- Floor of a small gearbox that swings a tool arm; it hangs between two lift plates.
- Datum: swing axis, underside z = 0, y toward the lift.
- Lift plates: inner faces at x = ±45. Each has two 4 mm pins under the base, at y = 37 and 54, and two M4 screws at y = 30 and 51, z = 6.5.
- Swing shaft: bearing 12 × 24 × 6 mm on the axis, fitted from below. Layshaft: bearing 4 × 9 × 4 mm at (−20.5, 21.9), its top at z = 13.
- Three posts with 6 mm spigots, 2 mm long, and M3 screws, at (30, 26), (−30.8, −6.6) and (1.1, −31.5), standing on z = 14.5.
- A 5 mm stop pin on the gear moves on radius 19 and reaches down to z = 12. Travel is 105°.
- Cover: 2.3 mm walls, inner face 2.5 mm in from the body's edge, lower edge at z = 13. Chain plate: foot 44 mm wide, two M4 at x = ±15, y = 49, z = 6.5.
- Load: 30 N in all, of which 1.5 kg is 127 mm out. Splashes from below. 500 a year.

Two bearing seats and three post seats set the gears' centres, so this part is milled from 6061-T6 plate and anodised against splashes.

It is 13 mm thick, which leaves 4.5 mm of metal above and below the M4 threads in its edges. A raised field, 1.5 mm high, fits inside the cover and centres it.

The plan is round in front, radius 41 mm, and widens to 90 mm between the lift plates. The rear pins lie at y = 54, behind the body's back face at y = 49. Two ears run on to y = 56 to rest on them, and the chain plate fits between the ears.

A curved slot, 5.7 mm wide and 4 mm deep, catches the stop pin about 1° past each end of the travel. It is blind, so it lets no splash in. The swing bearing is pressed in; the small one has 0.02 mm of play for retaining compound.

The part in FreeCAD (millimetres):

```python
"""Swing base."""

import math
import FreeCAD as App
import Part
from FreeCAD import Vector

UP = Vector(0, 0, 1)
DOWN = Vector(0, 0, -1)
RIGHT = Vector(1, 0, 0)
LEFT = Vector(-1, 0, 0)
BACK = Vector(0, 1, 0)
PITCH = {3: 0.5, 4: 0.7, 5: 0.8, 6: 1.0}  # ISO 261 coarse
LEAD_IN = 0.4
PRESS = 0.02
BOND = 0.02


def polar(radius, angle, centre=(0, 0)):
    return (centre[0] + radius * math.cos(math.radians(angle)), centre[1] + radius * math.sin(math.radians(angle)))


SWING_Y = 196
ARM_INNER = -5
ARM_OUTER = 100
TOWER_Y = 255
MOULD_WALL = 2.5
CHEEK_SIDE_Y = (-29, -8)
HEAD_R, HEAD_HALF, HEAD_SHOULDER, HEAD_BACK = 41, 45, 24, 49
HEAD_EAR_X = 30
HEAD_EAR_Y = 56
HEAD_EAR_ROOT = 7.5
SWING_BASE_Z = 461
HOUSING_Z = 474
SPIGOT_H = 1.5
SWING_SCREW_Z = (SWING_BASE_Z + HOUSING_Z) / 2
MODULE = 0.5
SHAFT_TEETH = 20
OUTPUT_TEETH = 100
LAY_ANGLE = 133
LAY_AT = polar(MODULE * (SHAFT_TEETH + OUTPUT_TEETH) / 2, LAY_ANGLE)
SWING_BEARING, LAY_BEARING = (12, 24, 6, 15.8), (4, 9, 4, 5.6)  # 6901 and 684
FRAME_POSTS = [(30, 26), polar(31.5, 192), polar(31.5, 272)]
FRAME_POST = (9, 6, 2)
STOP_R, STOP_D, STOP_DEPTH = 19, 5, 4
CHAIN_PLATE_X = 15


def facing(way, points):
    """Places, each a point and the direction out of its face."""
    return [(Vector(*p), way) for p in points]


def level(points, z, way=UP):
    return facing(way, [(x, y, z) for x, y in points])


def rod(d, z0, z1, points=((0, 0),)):
    return [Part.makeCylinder(d / 2, z1 - z0, Vector(x, y, z0)) for x, y in points]


def holes(places, d, depth):
    return [Part.makeCylinder(d / 2, depth, point, way * -1) for point, way in places]


def tapped(places, d, depth):
    """A blind thread, drilled three pitches deeper."""
    return holes(places, d, depth) + holes(places, d - PITCH[d], depth + 3 * PITCH[d])


def cone_mouth(places, d, mouth):
    return [Part.makeCone(mouth / 2, d / 2, (mouth - d) / 2, point, way * -1) for point, way in places]


def seat(places, d, depth):
    """A reamed or bored seat with its lead-in."""
    return holes(places, d, depth) + cone_mouth(places, d, d + 2 * LEAD_IN)


def oblong(x0, x1, y0, y1, radius, height):
    """A block with rounded upright edges."""
    block = Part.makeBox(x1 - x0, y1 - y0, height, Vector(x0, y0, 0))
    upright = [e for e in block.Edges if e.BoundBox.ZLength > height / 2]
    return block.makeFillet(radius, upright)


def line(a, b):
    return Part.LineSegment(Vector(*a), Vector(*b)).toShape()


def arc(a, b, c):
    return Part.Arc(Vector(*a), Vector(*b), Vector(*c)).toShape()


def wrap(circles):
    """Tangents and arcs round circles (x, y, radius), anticlockwise."""
    runs = []
    for a, b in zip(circles, circles[1:] + circles[:1]):
        normal = math.degrees(math.atan2(b[1] - a[1], b[0] - a[0]) - math.acos((a[2] - b[2]) / math.dist(a[:2], b[:2])))
        runs.append((normal, polar(a[2], normal, a), polar(b[2], normal, b), b))
    edges = []
    for (normal, start, end, b), (onward, following, _, _) in zip(runs, runs[1:] + runs[:1]):
        edges.append(line(start, end))
        edges.append(arc(end, polar(b[2], normal + (onward - normal) % 360 / 2, b), following))
    return Part.Face(Part.Wire(edges))


def on_sides(points, half, ways=(LEFT, RIGHT)):
    return [place for way in ways for place in facing(way, [(way.x * half, y, z) for y, z in points])]


def head_plan(inset=0):
    """Round in front, widening to the lift plates."""
    shoulder, corner = 14, 6
    circles = [(0, 0, HEAD_R), (HEAD_HALF - shoulder, HEAD_SHOULDER, shoulder), (HEAD_HALF - corner, HEAD_BACK - corner, corner)]
    return wrap([(x, y, r - inset) for x, y, r in circles + [(-x, y, r) for x, y, r in circles[:0:-1]]])


def head_side_screws(half, z):
    return on_sides([(y + TOWER_Y - SWING_Y, z) for y in CHEEK_SIDE_Y], half)


def slot_arc(radius, start, end, width):
    """A round-ended slot along an arc about the origin."""
    half, mid = width / 2, (start + end) / 2
    inner, outer = radius - half, radius + half
    return Part.Face(Part.Wire([
        arc(polar(outer, start), polar(outer, mid), polar(outer, end)),
        arc(polar(outer, end), polar(half, end + 90, polar(radius, end)), polar(inner, end)),
        arc(polar(inner, end), polar(inner, mid), polar(inner, start)),
        arc(polar(inner, start), polar(half, start - 90, polar(radius, start)), polar(outer, start)),
    ]))


top, spigot = HOUSING_Z - SWING_BASE_Z + SPIGOT_H, HOUSING_Z - SWING_BASE_Z
middle, (_, post_spigot, post_depth) = SWING_SCREW_Z - SWING_BASE_Z, FRAME_POST

base = head_plan().extrude(Vector(0, 0, spigot))
base = base.fuse(oblong(-HEAD_HALF, HEAD_HALF, HEAD_SHOULDER, HEAD_EAR_Y, 2, spigot)).removeSplitter()
base = base.cut(oblong(-HEAD_EAR_X, HEAD_EAR_X, HEAD_BACK, 2 * HEAD_BACK, HEAD_EAR_ROOT, spigot))
base = base.fuse(head_plan(MOULD_WALL + 0.25).extrude(Vector(0, 0, top))).removeSplitter()

cutters = seat(level([(0, 0)], 0, DOWN), SWING_BEARING[1] - PRESS, SWING_BEARING[2])
cutters += rod(SWING_BEARING[1] - 4, 0, top)
cutters += seat(level([LAY_AT], top), LAY_BEARING[1] + BOND, LAY_BEARING[2] + SPIGOT_H)
cutters += holes(level([LAY_AT], top), LAY_BEARING[1] - 2, LAY_BEARING[2] + SPIGOT_H + 1)
cutters += holes(level(FRAME_POSTS, top), post_spigot, post_depth + 0.5)
cutters += rod(3, 0, top, FRAME_POSTS)
# the stop pin meets the slot's ends just past the range
slot = slot_arc(STOP_R, ARM_INNER - 90, ARM_OUTER - 90, STOP_D + 0.7)
slot.translate(Vector(0, 0, top))
cutters.append(slot.extrude(Vector(0, 0, -STOP_DEPTH)))
cutters += tapped(head_side_screws(HEAD_HALF, middle), 4, 9.5)
cutters += tapped(facing(BACK, [(x, HEAD_BACK, middle) for x in (-CHAIN_PLATE_X, CHAIN_PLATE_X)]), 4, 9.5)
for cutter in cutters:
    base = base.cut(cutter)

result = base.removeSplitter()
Part.show(result)
```
